Please design the end piece that joins a robot's upper arm tube to a joint housing. z is 0 on the housing's port face and points into the tube.

The port is Ø92 H7, 12 deep. Eight M4x16 countersunk screws come in radially at z -5.5, the first at 22.5°, and reach 7 mm past the port's wall. A Ø3 x 6 pin must stand 2.2 proud at z -3.5, at 0°, to clock the joint.

The aluminium tube is Ø88.9. It begins at z 3 and is bored to Ø83.9, 27 deep. The two are bonded, backed by two Ø4 dowels at z 10, at 90 and 270°. A silicone sleeve covers the joint and leaves Ø99 free from z 0 to 3.

Wires and plugs pass through: keep Ø50 clear. The joint's peak of 150 N m bends or twists the part. Two per arm, 600 a year.

Everything on this part is round and must run true, so it is turned from 6061-T6, then drilled in a jig. The sleeve hides it, so it stays bare.

The spigot is Ø91.96, which slides in the port, and 11.5 long, so that it never bottoms before the collar seats. The collar is Ø95 and 3 thick: it overlaps the port by 1.5 mm and stops the tube's end.

The cable way is Ø64. That leaves 14 mm of wall in the spigot, so the M4 threads, 8.5 long, stay blind and no chips or screw tips reach the wires. In bending the worst screw takes 4 x 150 / (8 x 0.092) = 815 N.

The plug is Ø83.8 and 26 long, with 0.05 mm for adhesive all round. Bending puts about 150 000 / (π x 41.9² x 26) = 1 MPa of shear in the bond. Its wall is only 4.5 mm, enough for the two reamed dowel holes. A third reamed hole holds the clocking pin.

The model, in build123d:

```python
"""Upper arm fitting. z points into the tube, but the housing's port face lies at z = -66 here, not at 0."""

import math
from dataclasses import dataclass
from build123d import *

INCH = 25.4
UPPER_TUBE_D = 3.5 * INCH
JOINT_GAP = 1  # between two links that turn on each other
FIT = 0.04  # taken off a spigot that slides in a bored seat
GLUE = 0.1
DOWEL_FIT = 0.03  # holes are reamed so much under an m6 dowel to grip it, and over to slide on it
KEY_PIN, KEY_PROUD, KEY_DEEP = (3, 6), 2.2, 3.5  # the pin that clocks a spigot in its port: its size, how far it stands out, and how far it lies behind the port's face
RADIAL_SCREWS, RADIAL_LENGTH = 8, 16  # round each port


@dataclass(frozen=True)
class JointSize:
    """One size of joint. Its z runs from the output toward the cap, and is 0 on the axis of the side port, which looks along x."""

    name: str
    barrel: float  # housing: outside diameter, wall, output end, cap end, port's end face
    wall: float
    nose: float
    tail: float
    port: float
    spigot: float  # output flange in the next port: diameter and depth
    depth: float
    band: float  # thickness of the band over the radial screws
    screw: float  # size of the screws, and their number in the reducer's outer and inner ring
    counts: tuple
    cap_flat: float
    cap_disc: float
    cap_top: float
    reducer: float  # strain wave unit: outside, its two bolt circles, circular spline, flexspline
    outer_pcd: float
    inner_pcd: float
    spline: float
    flex: float
    stack: tuple  # z of: circular spline, inner race, flexspline flange, bearing plate, casing flange, lip, lip's back
    casing: float  # motor: casing, stator, air gap, rotor bore
    stator: float
    air_gap: float
    rotor_bore: float
    stator_z: tuple
    bearing: tuple  # bore, outside, width, inner ring's outside
    seal: tuple  # lip seals behind and before the reducer: bore, outside, width
    output_seal: tuple
    shaft_bore: float
    tube: float  # centre tube and its wall
    tube_wall: float
    tube_bearing: tuple  # at its far end; sizes as for bearing
    hub: float  # the brake hub's hexagon, across flats
    key_angle: float  # where the clocking pin stands between the screws
    brake: float  # brake: outside, its screws' circle, z of its two faces
    brake_pcd: float
    brake_z: tuple
    post_pcd: float  # standoffs and drive board
    board: float
    lead: float  # diameter of each power core


LARGE = JointSize("Large", barrel=116, wall=4.5, nose=-65, tail=60, port=72, spigot=92, depth=12, band=3, screw=4, counts=(12, 16), cap_flat=92, cap_disc=78, cap_top=88.5,
              reducer=110, outer_pcd=102, inner_pcd=77, spline=85, flex=63, stack=(-64, -55, -38, -35, -30, -25, -13),
              casing=92, stator=85, air_gap=52, rotor_bore=32, stator_z=(-19, 12), bearing=(25, 37, 7, 28.8), seal=(25, 35, 4), output_seal=(30, 37, 4),
              shaft_bore=20, tube=INCH * 3 / 4, tube_wall=1.8, tube_bearing=(17, 23, 4, 19.2), hub=INCH * 11 / 8, key_angle=0,
              brake=76, brake_pcd=67, brake_z=(24, 45), post_pcd=60, board=98, lead=2)
SMALL = JointSize("Small", barrel=78, wall=4, nose=-51, tail=45, port=50, spigot=57, depth=9, band=2, screw=3, counts=(8, 8), cap_flat=60, cap_disc=46, cap_top=67.5,
              reducer=70, outer_pcd=64, inner_pcd=44, spline=50, flex=36, stack=(-50, -44, -32, -30, -26, -22, -12),
              casing=58, stator=50, air_gap=30, rotor_bore=21, stator_z=(-17, 0), bearing=(17, 26, 5, 19.9), seal=(17, 23, 3), output_seal=(20, 26, 4),
              shaft_bore=13.5, tube=INCH / 2, tube_wall=1.2, tube_bearing=(12, 18, 4, 14.2), hub=INCH, key_angle=45 / 4,
              brake=54, brake_pcd=44, brake_z=(10, 24), post_pcd=36, board=66, lead=1.6)


def outline(points, plane=Plane.XY):
    """A face through corners (a, b), (a, b, chamfer) or (a, b, 0, radius)."""
    spots, legs = [Vector(p[0], p[1]) for p in points], []
    for k, (p, here) in enumerate(zip(points, spots)):
        back, on = (spots[k - 1] - here).normalized(), (spots[(k + 1) % len(spots)] - here).normalized()
        half = math.radians(back.get_angle(on)) / 2
        cut = p[3] / math.tan(half) if len(p) > 3 else p[2] if len(p) > 2 else 0
        crown = [here + (back + on).normalized() * (p[3] / math.sin(half) - p[3])] if len(p) > 3 else []
        legs.append([here + back * cut, *crown, here + on * cut])
    edges = []
    for leg, after in zip(legs, legs[1:] + legs[:1]):
        if len(leg) == 3:
            edges.append(Edge.make_three_point_arc(*leg))
        edges += [Edge.make_line(a, b) for a, b in ([leg] if len(leg) == 2 else []) + [(leg[-1], after[0])] if (a - b).length > 1e-6]
    return plane * Face(Wire(edges))


def turned(points):
    """Revolves a half section of (radius, z) corners about Z."""
    revolve(outline(points, Plane.XZ), Axis.Z)


def spokes(radius, z, count, start=0.0):
    """Places round Z that look outward."""
    return [Rot(0, 0, start + 360 * k / count) * Pos(radius, 0, z) * Rot(0, 90, 0) for k in range(count)]


PITCH = {2: 0.4, 2.5: 0.45, 3: 0.5, 4: 0.7, 5: 0.8, 6: 1, 8: 1.25, 12: 1.75, 16: 2}


@dataclass(frozen=True)
class Holes:
    """Like holes, each drilled down the z of its place. tap: the length of thread; sink: a countersink's diameter; recess: a counterbore's diameter and depth;
    point: the height of the drill's point over its radius."""

    places: list
    d: float
    depth: float
    tap: float = 0
    sink: float = 0
    recess: tuple = ()
    through: bool = True
    ream: bool = False
    pitch: float = 0
    point: float = 0.36


def tapped(places, d, length, through=False, pitch=0):
    return Holes(places, d, length if through else length + 3 * PITCH[d], tap=length, through=through, pitch=pitch or PITCH[d])


def drill(*patterns):
    """Cuts the holes into the part that is being built. A blind hole ends in the drill's point."""
    for h in patterns:
        r = h.d / 2
        core = r - h.pitch / 2 if h.tap and not h.through else r
        mouth = [(h.sink / 2, 1), (h.sink / 2, 0), (r, r - h.sink / 2)] if h.sink else [(h.recess[0] / 2, 1), (h.recess[0] / 2, -h.recess[1]), (r, -h.recess[1])] if h.recess else [(r, 1)]
        thread = [(r, -h.tap), (core, -h.tap)] if core < r else []
        tool = Solid.revolve(outline([(0, 1), *mouth, *thread, (core, -h.depth), (0, -h.depth - (0 if h.through else h.point * core))], Plane.XZ.rotated((0, 0, 45))), 360, Axis.Z)
        add([place * tool for place in h.places], mode=Mode.SUBTRACT)


def size_of(j):
    return LARGE if j.name == LARGE.name else SMALL


def mouth(j):
    """z of the end face of the port that takes this joint's output."""
    return j.nose - JOINT_GAP


def band_width(j):
    return 11 if size_of(j) is LARGE else 9


def band_seat(j):
    return j.barrel / 2 - j.band


def radial_places(j, radius):
    return spokes(radius, mouth(j) - band_width(j) / 2, RADIAL_SCREWS, 180 / RADIAL_SCREWS)


def spigot_holes(j):
    return tapped(radial_places(j, j.spigot / 2), j.screw, RADIAL_LENGTH - (band_seat(j) - j.spigot / 2) + 1.5)


def key_place(j):
    return spokes(j.spigot / 2, mouth(j) - KEY_DEEP, 1, j.key_angle)[0]


def key_hole(place, pin=KEY_PIN):
    return Holes([place], pin[0] - DOWEL_FIT, pin[1] - KEY_PROUD + 0.7, through=False, ream=True, point=0.6)


def pin_places(diameter, z):
    return spokes(diameter / 2, z, 2, 90)


LINK_PIN = 4
SOCKET_WALL = 2.5  # what is left of a link tube's wall where its ends are bored


def plug_radius(tube):
    return tube / 2 - SOCKET_WALL - GLUE / 2


FITTING_COLLAR, FITTING_PLUG, FITTING_PIN = 3, 26, 7  # the tubes' end fittings


def fitting_section(j, tube):
    """A tube's end fitting: it stands in a port as a joint's output does."""
    z, r, plug = mouth(j), j.spigot / 2 - FIT / 2, plug_radius(tube)
    collar, way, end = max(tube / 2, r + 1.5), j.spigot / 2 - 14, z + FITTING_COLLAR + FITTING_PLUG
    return [(way, z - j.depth + 0.5, 1), (r, z - j.depth + 0.5, 0.5), (r, z), (collar, z), (collar, z + FITTING_COLLAR), (plug, z + FITTING_COLLAR), (plug, end, 0.8), (plug - 4.5, end, 0.5), (plug - 4.5, z + FITTING_COLLAR + 2), (way, z + FITTING_COLLAR)]


def fitting_pins(j, tube):
    return Holes(pin_places(2 * plug_radius(tube), mouth(j) + FITTING_COLLAR + FITTING_PIN), LINK_PIN - DOWEL_FIT, 6, ream=True)


j = LARGE
tube = UPPER_TUBE_D

with BuildPart() as end:
    turned(fitting_section(j, tube))
    drill(spigot_holes(j), fitting_pins(j, tube), key_hole(key_place(j)))

result = end.part
```
